This part ties a hand-operated rivet press and a rivet spinner to a workbench. All positions are from its centre, X forward.

- The punch axis is at X 53. It pushes down with 5 kN through a loose anvil.
- The reaction pulls up on an 8 mm web, welded on from (10, 10) to (-25, 18).
- A 6 mm upright is welded on from (-51, -25) to (-24, 28).
- The bench bolts are M8 or 5/16 inch.
- Two spare dies are stored here and must pull out by hand. One has an 8.9 mm tail, 6 mm long, with a 9.5 mm O-ring. The other has a 6.5 mm shank, 10 mm long, with a 7 mm O-ring.

Stay within 200 x 120 mm. The workshop is damp. We need 3,000 a year.

The punch pushes down 44 mm in front of the web's foot, so the plate bends there. At 95 mm wide and 10 mm thick it sees 5,000 x 44 / 1,583 = 139 MPa on average, and more close to the narrow web. I use S355 for that reason. The 10 mm also takes the whole of the longer die shank.

The outline is 170 x 95 mm, laser cut. Five 8.5 mm holes pass either size of bolt: two at X 21 and three at X -69, all clear of the welded plates. There is a 12 mm hole under the punch.

The die sockets are drilled, because their size sets the grip. At 9.1 and 6.7 mm they squeeze the O-rings by 0.4 and 0.3 mm on diameter. Small countersinks lead the rings in. They sit behind the upright, out of the way of the work. Powder coating follows welding, with both die sockets plugged: a coat of 0.08 mm a side would take 0.16 of the 0.2 mm of room round each die, and squeeze the O-rings harder. The bare socket walls are oiled against the damp.

The part in OpenSCAD (millimetres):

```openscad
// Base.

$fn = 96;

EDGE = 1;
BREAK = 0.5;
BASE_L = 170;
BASE_W = 95;
BASE_T = 10;
BOLT_D = 8.5;  // for M8 or 5/16 inch bench bolts
BOLT_FRONT = 21;
BOLT_REAR = -69;
BOLT_Y = 32;
PUNCH_X = 53;
DROP_D = 12;
SPARE_DIE_AT = [-52, 4];  // the large dies are plugged in behind the upright
SPARE_CUP_AT = [-45, 22];
SPARE_HOLES = [9.1, 6.7];
BOLTS = [
    for (y = [-BOLT_Y, BOLT_Y]) [BOLT_FRONT, y],
    for (y = [-BOLT_Y, 0, BOLT_Y]) [BOLT_REAR, y]
];

eps = 0.01;

module hole(d) {
    translate([0, 0, -eps])
        cylinder(h = BASE_T + 2 * eps, d = d);
}

module csk_hole(d) {
    hole(d);
    translate([0, 0, BASE_T - BREAK])
        cylinder(h = BREAK + eps, r1 = d / 2, r2 = d / 2 + BREAK + eps);
}

module base() {
    difference() {
        linear_extrude(BASE_T)
            offset(r = EDGE)
                square([BASE_L - 2 * EDGE, BASE_W - 2 * EDGE], center = true);

        for (place = BOLTS)
            translate(place) hole(BOLT_D);

        translate([PUNCH_X, 0]) hole(DROP_D);

        translate(SPARE_DIE_AT) csk_hole(SPARE_HOLES[0]);
        translate(SPARE_CUP_AT) csk_hole(SPARE_HOLES[1]);
    }
}

base();
```
